One half of the clasp that joins two rods of a toy dog's leash. Datum: the leash's axis at the clasp's lower end, on the joint plane; places are (up the leash, above the axis) in mm.

- Rods: their shoulders stand 70 mm apart. Each has a plug 10 mm high, 11 wide and 30 long. The lower plug's barbs stand out 0.5 mm and catch at 25.6; it stays in for good. A child plugs in the upper one.
- Other half: meets this one on the joint plane. Its two 2.6 x 8 mm screws enter here at (35, 0) and (61, -12.5).
- Thumb lever: 12 mm wide, on 3.5 mm trunnions at (10, -9); comes out below and swings 5 degrees. Inside, its hook holds the upper plug: it stands at 43.9 to 47.4 and reaches up to -2.9, into a notch in the plug's underside. Its 5 mm spring stands at 41, on a floor at -18.3.
- Load: about 1 N m of bending when a firmly held grip lifts the 5 N dog, which hangs 0.25 m down the leash from the clasp, with the leash at 40 degrees.
- 200,000 a year.

Bending decides the inside. The lower plug's unsplit root is only 14 mm long, so 1 N m acts on it as a couple of roughly 1 / 0.011 = 90 N. The outer walls stand clear of the plugs, so something between must carry that.

So the half is an ABS tray with ribs 1.7 mm thick that form a close channel for each plug. Where a bent plug bears, at 12.5 and 50.2 mm, cross ribs tie the channel together and to the upper wall, and at 50.2 mm to the lower wall too. The full-height ribs of the lower channel end at 25.5 mm, and the barbs catch behind these ends. Lower ribs run on from there past the screw.

Two bosses with 2.05 mm pilots take the screws. The lever turns in a 3.7 mm bore in a raised boss, and comes out through a window that leaves 0.25 mm beside it. Two small cheeks keep its spring in place.

All of this draws straight from the joint plane, so the tool needs no slide. Rib roots have 0.5 mm radii, and the outer edge a 0.8 mm chamfer.

CAD program (FreeCAD, mm):

```python
"""Left clasp."""

import math

import FreeCAD as App
import Part
from FreeCAD import Vector

DRAFT = 0.7
PIN_DRAFT = 0.55
ROOT_R, RIB_ROOT_R = 0.75, 0.5  # inside corners of the ABS housings: at walls and bosses, and at ribs that stand close
PILOT = 2.05
BOSS = 5.4
PLUG_W = 10
PLUG_T = 11
PLUG_ROOT = 14
PLUG_GRIP = 25.5
CLASP_LENGTH, CLASP_HALF, CLASP_WALL, CLASP_RIB = 70, 11, 1.8, 1.7
CLASP_OUTLINE = [(0, -11.5), (30, -14.8), (34, -20.1), (65, -20.1), (CLASP_LENGTH, -15), (CLASP_LENGTH, 10), (0, 10)]
CLASP_SCREWS = [(35, 0), (61, -12.5)]
HOOK_AT = 45.5
LEVER_SPRING_AT = 41
LEVER_PIVOT = (10, -9)
LEVER_W = 12
LEVER_ARM = 3.4
LEVER_SPRING = (0.4, 5, 5, 10.6, 7.6)
LEVER_SPRING_SEAT = LEVER_PIVOT[1] - LEVER_ARM / 2 - LEVER_SPRING[4]


def outline(points, z, radius=0, inset=0):
    """A closed wire at a height; an inset tightens its outer corners and widens its inner ones."""
    points = [Vector(x, y, z) for x, y in points]
    if not radius:
        return Part.makePolygon(points + points[:1])
    corners = []
    for before, p, after in zip(points[-1:] + points, points, points[1:] + points[:1]):
        u, v = (p - before).normalize(), (after - p).normalize()
        r = radius - inset if u.cross(v).z > 0 else radius + inset
        half = u.getAngle(v) / 2
        reach = r * math.tan(half)
        middle = p + (v - u).normalize() * (r / math.cos(half) - r)
        corners.append((p - u * reach, middle, p + v * reach))
    edges = []
    for last, corner in zip(corners[-1:] + corners, corners):
        edges.append(Part.LineSegment(last[2], corner[0]).toShape())
        edges.append(Part.Arc(*corner).toShape())
    return Part.Wire(edges)


def pad(centre, length, width):
    """The corners of a rectangle."""
    x, y = centre
    return [(x - length / 2, y - width / 2), (x + length / 2, y - width / 2),
            (x + length / 2, y + width / 2), (x - length / 2, y + width / 2)]


def beside(points, by):
    """The closed line that runs at a distance to the left of a closed line of points."""
    points = [Vector(x, y, 0) for x, y in points]
    left = [Vector(a.y - b.y, b.x - a.x, 0).normalize() for a, b in zip(points, points[1:] + points[:1])]
    moved = [p + (a + b) * (by / (1 + a.dot(b))) for p, a, b in zip(points, left[-1:] + left, left)]
    return [(p.x, p.y) for p in moved]


def rise(points, start, end, draft=DRAFT, radius=0):
    """A solid on an outline from start to end, narrowing by the draft."""
    inset = abs(end - start) * math.tan(math.radians(draft))
    return Part.makeLoft([outline(points, start, radius), outline(beside(points, inset), end, radius, inset)], True, True)


def disc(place, diameter, start, end, draft=DRAFT):
    """A round boss or core from start to end, narrowing by the draft."""
    height = abs(end - start)
    r = diameter / 2
    return Part.makeCone(r, r - height * math.tan(math.radians(draft)), height,
                         Vector(place[0], place[1], start), Vector(0, 0, end - start))


def rooted(feature, start, radius=ROOT_R):
    """A wall, rib or boss that hangs from a flat floor, with a radius round its root."""
    floor = Part.makeBox(400, 400, 1, Vector(-200, -200, start))
    body = feature.fuse(floor)
    root = [e for e in body.Edges if abs(e.CenterOfMass.z - start) < 1e-4 and e.Length < 200]
    return body.makeFillet(radius, root).cut(floor)


def clasp_half():
    """A tray with a channel for each rod's plug."""
    floor, top, gap = CLASP_HALF - CLASP_WALL, CLASP_HALF, PLUG_W / 2 + 0.1
    part = rise(CLASP_OUTLINE, 0, top, 1.5, 2.5)
    part = part.makeChamfer(0.8, [e for e in part.Edges if abs(e.CenterOfMass.z - top) < 1e-4])
    part = part.cut(rise(beside(CLASP_OUTLINE, CLASP_WALL), 0, floor, 1.5, 1.2))
    part = part.makeFillet(ROOT_R, [e for e in part.Edges if abs(e.CenterOfMass.z - floor) < 1e-4])

    ribs = []
    rib_y = gap - 0.05 + CLASP_RIB / 2
    for first, last, way in ((1, PLUG_GRIP, 1), (1, PLUG_GRIP, -1), (HOOK_AT - 4, CLASP_LENGTH - 1, 1), (HOOK_AT + 3.5, CLASP_LENGTH - 1, -1)):
        ribs.append(rise(pad(((first + last) / 2, way * rib_y), last - first, CLASP_RIB), floor, 0))
    for way in (1, -1):  # the ribs run on, lower, past the barbs and the screw
        first, last = PLUG_GRIP - 1, HOOK_AT - 3
        ribs.append(rise(pad(((first + last) / 2, way * rib_y), last - first, CLASP_RIB), floor, PLUG_T / 2 + 0.1))
    for s, ends in ((PLUG_ROOT - 1.5, [8.6]), (HOOK_AT + 4.7, [8.6, -18.7])):  # where a bent plug bears, the ribs are tied together and to the walls
        ribs.append(rise(pad((s, 0), CLASP_RIB, 2 * gap + 1), floor, PLUG_T / 2 + 0.1))
        for end in ends:
            start = math.copysign(gap + 1, end)
            ribs.append(rise(pad((s, (start + end) / 2), CLASP_RIB, abs(end - start)), floor, 0))
    for rib in ribs:
        part = part.fuse(rooted(rib, floor, RIB_ROOT_R)).removeSplitter()

    for s in (0, CLASP_LENGTH):
        part = part.cut(rise(pad((s, 0), 6, 2 * gap + 0.1), 0, PLUG_T / 2 + 0.1))
    for way in (1, -1):  # cheeks beside the spring
        cheek = pad((LEVER_SPRING_AT + way * (LEVER_SPRING[1] / 2 + 0.8), LEVER_SPRING_SEAT + 0.6), 1.3, 3)
        part = part.fuse(rise(cheek, floor, 0)).removeSplitter()
    part = part.fuse(disc(LEVER_PIVOT, 6.4, floor, LEVER_W / 2 + 0.25)).removeSplitter()
    part = part.cut(Part.makeCylinder(3.7 / 2, floor, Vector(LEVER_PIVOT[0], LEVER_PIVOT[1], 0)))
    part = part.cut(rise([(2.2, -7), (2.2, -20), (14, -20), (14, -7)], 0, LEVER_W / 2 + 0.25))  # the lever comes out here
    return part.removeSplitter()


floor = CLASP_HALF - CLASP_WALL
part = clasp_half()
for place in CLASP_SCREWS:
    part = part.fuse(rooted(disc(place, BOSS + 0.2, floor, 0), floor)).removeSplitter()
part = part.fuse(rise(pad(CLASP_SCREWS[0], CLASP_RIB, PLUG_W + 1), floor, PLUG_T / 2 + 0.3)).removeSplitter()
for place in CLASP_SCREWS:  # deep screw holes, drafted about their size
    part = part.cut(disc(place, PILOT + floor * math.tan(math.radians(PIN_DRAFT)), 0, floor, PIN_DRAFT))

result = part.removeSplitter()
Part.show(result)
```
